In the knee joint of a powered leg orthosis, two ball bearings sit on a 15 mm shaft with 29 mm between them, held apart at their outer rings by a rib of 32 mm bore. A nut clamps the inner rings along the shaft with up to 10 kN, and this piece must carry that force from one to the other without loading the balls. The inner rings are 21.4 mm across at their faces, with seals just outside; 600 pieces a year.

If the spacer were shorter than the rib, the nut would press the balls sideways against their tracks. So its length matches the rib at 29 mm, with both ends faced square.

It is a plain ring turned from free-cutting steel, which suits a small piece that is only faced and bored, and zinc plated. The outside is 21 mm, so it bears on nearly the whole face of each inner ring but stays off the seals, and it clears the rib by 5.5 mm all round. The bore is 15.1 mm and slides over the shaft.

The ring's section is π/4 × (21² − 15.1²) = 167 mm². At 10 kN that is 60 MPa, so it hardly shortens when the nut is tightened.

CAD program (CadQuery, mm):

```python
"""Knee spacer."""

import cadquery as cq

KNEE_BEARING, KNEE_SHOULDER = (15, 35, 11), 21  # 6202
KNEE_HOUSING_L = 51


def spacer(bore, d, length):
    return cq.Workplane("XY").circle(d / 2).circle(bore / 2 + 0.05).extrude(length)


result = spacer(KNEE_BEARING[0], KNEE_SHOULDER, KNEE_HOUSING_L - 2 * KNEE_BEARING[2])
```
